Eight insulated wires, 0.6 mm thick, must be held in place inside a data plug while contacts are driven into them from below. Sizes are in mm; y runs back from the plug's front, x and z from the cable axis.

- Wires run along y at 1.02 pitch, x ±0.51 to ±3.57. Counted from one side, wires 1, 2, 7 and 8 lie at z 0.20, 3 and 6 at 0.55, 4 and 5 at −0.15.
- Contacts are 0.4 thick and span y 1.35 to 2.85; their tips, bevelled on both faces to 0.16 thick, rise 0.32 above the wire centres.
- Room in the housing: y from 1.1, 9.04 wide, z −1.21 to 2.02, with both lower corners filled by 0.7.
- The next piece bears on the rear face at y 4.4.
- The wires are threaded by hand from behind and must stay visible.
- V-0, −10 to 75 °C.
- 2,000,000 a year.

This is a small block of clear V-0 polycarbonate, 8.9 × 3.25 × 3.15 mm, moulded along the wires so that core pins form the passages.

Each passage is 0.7 mm for a 0.6 mm wire, which leaves a web of 0.32 mm between level neighbours. The contact tips stop 0.03 mm short of the passage's top. Threading by hand into 0.7 mm would be slow, so each passage opens to the rear in a 1.3 mm funnel.

From below, a 0.52 mm slot leads each 0.4 mm contact to its wire. The slots are open to the front and end at y 3.0, 0.15 mm behind the contacts. The teeth left between them are only 0.5 mm thick, so I end each 0.15 mm below the lower passage beside it, which keeps them short enough to fill.

Both lower corners are cut by 0.7 mm to match the housing, so the bar goes in one way up only.

The part in FreeCAD (millimetres):

```python
"""Load bar."""

import FreeCAD as App
import Part
from FreeCAD import Vector

PLUG_H = 6.6
REAR_H = 7.92
PITCH = 1.02
TOP = PLUG_H / 2
BOTTOM = TOP - REAR_H
PIN_X = [(pin - 3.5) * PITCH for pin in range(8)]
WALL = 1.1
PLAY = 0.05
BAR_FLOOR = -1.25
LOW, MID, HIGH = -0.15, 0.2, 0.55
PIN_Z = [MID, MID, HIGH, LOW, LOW, HIGH, MID, MID]
INSERT_W, INSERT_TOP = 8.9, 1.95
BAR_Y, COMB_Y, BAR_HOLE, BAR_SLOT, TOOTH_DROP = (WALL + PLAY, 4.4), 3.0, 0.7, 0.52, 0.5
FUNNEL_D, FUNNEL_L, KEY = 1.3, 0.6, 0.7


def about(size):
    return -size / 2, size / 2


def slab(x, y, z):
    """A block between two values on each axis."""
    return Part.makeBox(x[1] - x[0], y[1] - y[0], z[1] - z[0], Vector(x[0], y[0], z[0]))


def edges_along_y(shape, z):
    """The edges parallel to Y at one height."""
    return [
        edge
        for edge in shape.Edges
        if all(abs(v.Z - z) < 1e-6 for v in edge.Vertexes)
        and abs(edge.Vertexes[0].Y - edge.Vertexes[-1].Y) > 1e-6
    ]


bar = slab(about(INSERT_W), BAR_Y, (BAR_FLOOR + PLAY, INSERT_TOP))
bar = bar.makeFillet(0.3, edges_along_y(bar, INSERT_TOP))
# two cut corners key it to the housing
bar = bar.makeChamfer(KEY, edges_along_y(bar, BAR_FLOOR + PLAY))

# a passage with a funnel for each wire, and a slot that leads its blade to it
along_y = Vector(0, 1, 0)
funnel_y = BAR_Y[1] - FUNNEL_L
for x, z in zip(PIN_X, PIN_Z):
    passage = Part.makeCylinder(BAR_HOLE / 2, funnel_y, Vector(x, 0, z), along_y)
    funnel = Part.makeCone(
        BAR_HOLE / 2, FUNNEL_D / 2, FUNNEL_L, Vector(x, funnel_y, z), along_y
    )
    bar = bar.cut(passage.fuse(funnel))
for x, z in zip(PIN_X, PIN_Z):
    bar = bar.cut(slab((x - BAR_SLOT / 2, x + BAR_SLOT / 2), (0, COMB_Y), (BOTTOM, z)))

# the teeth between the slots end just under the wires
bar = bar.cut(slab(about(INSERT_W), (0, COMB_Y), (BOTTOM, LOW - TOOTH_DROP)))
for x in ((-INSERT_W, PIN_X[2]), (PIN_X[5], INSERT_W)):
    bar = bar.cut(slab(x, (0, COMB_Y), (BOTTOM, MID - TOOTH_DROP)))

result = bar.removeSplitter()
Part.show(result)
```
